House three spring clamps of a 24 V push-in terminal. Datum: middle of the underside, x toward the fan's leads, z up.

- Three brass bars with springs, each 18.8 x 6 x 8.9 mm, from x -9.7, undersides at z 1.2, 7.6 mm apart. They go in from the front.
- Supply wires from the rear: 0.5 to 2.5 mm², insulation 4 mm, pulled with 50 N. They must pass under the bar's lip, at z 9.5, which starts 0.7 mm to the right of each pole's middle.
- Lid: a 1.8 mm front plate, 24 mm wide, that swings in; tenons 3 x 0.7 mm at y ±7.6, x 9.3 to 10; levers over the roof, with 3.2 mm windows at x 7 in the outer two. Plungers, 3.4 x 1.1 mm, pass the roof at x -2.3, 2.4 mm right of each pole.
- Shelf: two slots from x -11.15 to 7, open at the front, 3.15 to 5.15 mm from the middle, outer flanks widening 0.5 mm per mm of depth. A tooth on its tongue, 0.8 mm high, snaps up in front of the body's floor at x 11.15.

V-0.

Three open-fronted chambers, 6.6 x 9.5 mm with 1 mm walls between them, take the bars and insulate the poles. The part is injection moulded in PA6 V0 and drawn along the wires, so the core forms the chambers and slides form the roof's dip and windows and the floor's sockets.

Each rear entry is 4.1 mm wide for the insulation and funnels down to 2.3 mm, which aims the conductor under the lip. A guide wall, 0.8 mm thick, then keeps the wire out of the plunger's lane. The roof windows are 5.4 mm long, since the plungers move lengthwise while the lid swings in.

Two sockets in the floor hold the lid's foot, cheeks at the sides hold its shoulders down, and two lugs 1.5 mm high snap into the outer levers' windows. Below, two half dovetails, 2 mm high, slide into the shelf.

The part in CadQuery (millimetres):

```python
"""Terminal body."""

import cadquery as cq
from math import asin, atan2, degrees, hypot, radians, sqrt, tan

PLAY = 0.15
BREAK = 0.4
RIB_DRAFT = 0.5
POLES = 3
POLE_PITCH = 7.6
BLOCK_L, BLOCK_W, BLOCK_H, BLOCK_WALL = 22, 24, 11.5, 1
END_T = 1.8
END_H = 12.8
END_DRAFT = 0.1
CHEEK_L = 6
CHEEK_T = 1.2
SNOUT_L, SNOUT_Z, DIP, DIP_XS = 2.5, 5.6, 0.35, (-11.4, -10.6, -7, -5)
WINDOW_X = 7
WINDOW = 3.2
PLUNGER_X, PLUNGER_Y, PLUNGER_L, PLUNGER_T = -2.3, -2.4, 3.4, 1.1
PLUNGER_SWING = 1.4
LUG_H, TENON_W, TENON_T, PLATE_SHOULDER = 1.5, 3, 0.7, 11.2
ENTRY_Y = 0.4
ENTRY_Z = 8.4
ENTRY_D = 4.1
FUNNEL_D = 2.3
CELL_END, GUIDE_Y, GUIDE_T = -9.8, -1.3, 0.8
RAIL_Y, RAIL_W, RAIL_H, RAIL_FLARE = 3.3, 1.7, 2, 0.5
BAR_XS = (-9.7, 9.1)
BAR_H = 8.9
BAR_T = 0.6
BAR_Z = 1.2
LIP_DROP = 0.8
SPRING_T = 0.3
SPRING_R = 1.2
TIP_XS = (-2.7, 3.6)
POLE_YS = [(pole - 1) * POLE_PITCH for pole in range(POLES)]
END_X = BLOCK_L / 2 - END_T
CELL_W, CELL_H = POLE_PITCH - BLOCK_WALL, BLOCK_H - 2 * BLOCK_WALL
LIP_TOPS = (BAR_H, BAR_H - LIP_DROP)


def rails():
    """The two half dovetails under the terminal, rooted in its floor."""
    inner, outer, root = RAIL_Y, RAIL_Y + RAIL_W, BLOCK_WALL
    rail = (
        cq.Workplane("ZY", origin=(BLOCK_L / 2, 0, 0))
        .polyline([(root, inner), (root, outer - RAIL_FLARE * root), (-RAIL_H, outer + RAIL_FLARE * RAIL_H), (-RAIL_H, inner)])
        .close()
        .extrude(BLOCK_L + SNOUT_L, taper=RIB_DRAFT)
    )
    return rail.union(rail.mirror("XZ"))


def end_plate():
    """The lid's front, which shuts the chambers; its sloping shoulders lie under the body's cheeks."""
    front, foot, shoulder = BLOCK_L / 2, END_X + END_DRAFT, (END_X, PLATE_SHOULDER)
    plate = cq.Workplane("XZ")
    for width, top in ((BLOCK_W, [(front, BLOCK_H)]), (BLOCK_W - 2 * CHEEK_T, [(front, END_H), (END_X, END_H)])):
        plate = plate.union(
            cq.Workplane("XZ")
            .polyline([(foot, BLOCK_WALL), (front, BLOCK_WALL), *top, shoulder])
            .close()
            .extrude(width / 2, both=True)
        )
    return plate


def tenons(play=0):
    """They hold the lid's foot in the body's floor."""
    length = TENON_T + play
    return (
        cq.Workplane("XY", origin=(END_X + END_DRAFT + TENON_T - length / 2, 0, BLOCK_WALL))
        .pushPoints([(0, -POLE_PITCH), (0, POLE_PITCH)])
        .rect(length, TENON_W + play)
        .extrude(-BLOCK_WALL - play)
    )


def leg(side):
    """The spring's rear (0) or front (1) leg: X of its bend's centre, its straight length, and its bend as it sits under the bar's lip."""
    outer = SPRING_R + SPRING_T
    centre = BAR_XS[side] + (outer, -outer)[side]
    reach, rise = abs(TIP_XS[side] - centre), LIP_TOPS[side] - 2 * BAR_T - outer
    chord = hypot(reach, rise)
    return centre, sqrt(chord**2 - outer**2), 180 - degrees(atan2(rise, reach) - asin(outer / chord))


def wire_guide():
    """A wall down to the rear leg keeps a supply wire under the bar's lip and out of the plunger's lane."""
    end, low, high = TIP_XS[0] - BREAK, BAR_Z + BAR_T + 2 * (SPRING_R + SPRING_T) + PLAY, BAR_Z + BAR_H - BAR_T
    knee = end + (high - low) / tan(radians(leg(0)[2]))
    height = BLOCK_H - BLOCK_WALL / 2
    outline = (
        cq.Workplane("XZ")
        .polyline([(CELL_END, low), (knee, low), (end, high), (end, BLOCK_H), (CELL_END, BLOCK_H)])
        .close()
        .extrude(CELL_W, both=True)
    )
    return (
        cq.Workplane("YZ", origin=(CELL_END, GUIDE_Y, height / 2))
        .rect(GUIDE_T, height)
        .extrude(end - CELL_END, taper=RIB_DRAFT)
        .intersect(outline)
    )


def plunger_ways():
    """Windows in the chambers' roofs, long enough for the lid to swing in."""
    return (
        cq.Workplane("XY", origin=(0, 0, BLOCK_H))
        .pushPoints([(PLUNGER_X + PLUNGER_SWING / 2, y + PLUNGER_Y) for y in POLE_YS])
        .rect(PLUNGER_L + PLUNGER_SWING + 4 * PLAY, PLUNGER_T + BREAK)
        .extrude(-BLOCK_WALL - 2 * PLAY)
    )


rear = -BLOCK_L / 2 - SNOUT_L
body = (
    cq.Workplane("ZY", origin=(BLOCK_L / 2, 0, BLOCK_H / 2))
    .rect(BLOCK_H, BLOCK_W - 2 * PLAY)
    .extrude(BLOCK_L + SNOUT_L, taper=RIB_DRAFT)
    .union(rails())
)

# cheeks that hold the lid down
cheek_y = (BLOCK_W - CHEEK_T) / 2
for y in (-cheek_y, cheek_y):
    body = body.union(
        cq.Workplane("ZY", origin=(BLOCK_L / 2, y, END_H / 2))
        .rect(END_H, CHEEK_T)
        .extrude(END_T + CHEEK_L, taper=RIB_DRAFT)
    )

# step under the supply's entries
body = body.cut(
    cq.Workplane("XY").box(SNOUT_L, BLOCK_W, BLOCK_H).translate((rear + SNOUT_L / 2, 0, SNOUT_Z - BLOCK_H / 2))
)

# the roof dips under the levers' tips
roof = BLOCK_H - PLAY
body = body.cut(
    cq.Workplane("XZ")
    .polyline(list(zip(DIP_XS, (BLOCK_H, roof - DIP, roof - DIP, BLOCK_H))))
    .close()
    .extrude(BLOCK_W, both=True)
)

# lugs that snap into the outer levers' windows
catch, toe = WINDOW_X - WINDOW / 2 + PLAY, WINDOW_X + WINDOW / 2 - PLAY
lug = (
    cq.Workplane("XZ")
    .polyline([(catch, roof), (toe, roof), (catch + BREAK, BLOCK_H + LUG_H), (catch, BLOCK_H + LUG_H)])
    .close()
    .extrude(WINDOW / 2 - 2 * PLAY, both=True)
)
for y in (-POLE_PITCH, POLE_PITCH):
    body = body.union(lug.translate((0, y, 0)))

body = body.cut(end_plate()).cut(tenons(2 * PLAY))

# a chamber for each pole
chamber = (
    cq.Workplane("ZY", origin=(END_X + END_DRAFT, 0, BLOCK_H / 2))
    .rect(CELL_H, CELL_W)
    .extrude(END_X + END_DRAFT - CELL_END, taper=RIB_DRAFT)
)
for y in POLE_YS:
    body = body.cut(chamber.translate((0, y, 0)))

guide = wire_guide()
for y in POLE_YS:
    body = body.union(guide.translate((0, y, 0)))
body = body.cut(plunger_ways())

# each entry takes the insulation, and funnels the conductor under the lip
entry = (
    cq.Workplane("XY", origin=(0, 0, ENTRY_Z))
    .polyline([(rear, 0), (CELL_END, 0), (CELL_END, FUNNEL_D / 2), (-BLOCK_L / 2, ENTRY_D / 2), (rear, (ENTRY_D + PLAY) / 2)])
    .close()
    .revolve(360, (0, 0), (1, 0))
)
for y in POLE_YS:
    body = body.cut(entry.translate((0, y + ENTRY_Y, 0)))

result = body
```
